Locate a battery on the flat floor of a robot's hull so that it cannot shift sideways, yet lifts straight out. Datum: floor under the battery's middle, y along the battery.

- Battery: 75 mm wide, 180 mm long, 80 mm high, 2.2 kg.
- It rests on two foam pads, 67 mm across and 24 mm wide, at y ±50, squeezed to 3.4 mm.
- A strap 24 mm wide runs lengthwise over the battery. Its feet, held by M4 studs at y ±102.5, reach y ±107.5.
- No other floor fixings are available.
- A router stands from x −51 outward and a circuit board from x 43 outward.
- Take 22 N sideways for bumps and turns.
- Dry, closed hull.
- 10 a year.

With only the strap's two studs to hold it, the pan has to reach under the strap's feet. I cut it from 2 mm aluminium 5052-H32 as a cross: a wide middle, and a tongue 24 mm wide and 215 mm long with a 4.5 mm hole over each stud. The nuts that hold the strap then clamp the pan as well.

Both sides of the middle fold up, 76 mm apart inside, which gives the battery 0.5 mm of play on each side. They stand 16 mm high. Less 2 mm of floor and 3.4 mm of foam, they overlap the battery by 10.6 mm, enough for 22 N and low enough to lift it out easily.

The sides are 130 mm long and cover both pads. Outside, the pan is 80 mm wide, 3 mm clear of the circuit board. The upper corners are rounded to 4 mm for hands and leads. In a dry hull the sheet stays bare and is only tumbled.

CAD program (CadQuery, mm):

```python
"""Battery pan."""

import cadquery as cq

THIN = 2  # sheet thickness of pan and strap
CLEAR = {2.5: 2.9, 3: 3.4, 4: 4.5, 5: 5.5, 6: 6.6, 8: 9}  # clearance holes
BATTERY_W = 75
BATTERY_L = 180
STRAP_W, STRAP_FOOT, STUD_OFF = 24, 15, 10
STRAP_SPAN = BATTERY_L + 1 + 2 * THIN
PAN_H, PAN_L = 16, 130  # the battery pan's upturned sides


def trough(width, length, height, radius):
    """Block standing on z = 0 with its two long bottom edges rounded."""
    return (
        cq.Workplane("XY")
        .box(width, length, height, centered=(True, True, False))
        .edges("|Y and <Z")
        .fillet(radius)
    )


STRAP_STUDS = [(0, side * (STRAP_SPAN / 2 + STUD_OFF)) for side in (-1, 1)]

# sheet folded up at both sides, with inner radii of one thickness
inside = trough(BATTERY_W + 1, PAN_L + 2, PAN_H, THIN).translate((0, 0, THIN))
pan = (
    trough(BATTERY_W + 1 + 2 * THIN, PAN_L, PAN_H, 2 * THIN)
    .cut(inside)
    .edges("|X and >Z")
    .fillet(4)
)

strap = (
    cq.Workplane("XY")
    .rect(STRAP_W, STRAP_SPAN + 2 * STRAP_FOOT)
    .extrude(THIN)
    .edges("|Z")
    .fillet(4)
    .faces(">Z")
    .workplane(origin=(0, 0, THIN))
    .pushPoints(STRAP_STUDS)
    .hole(CLEAR[4])
)

result = pan.union(strap)
```
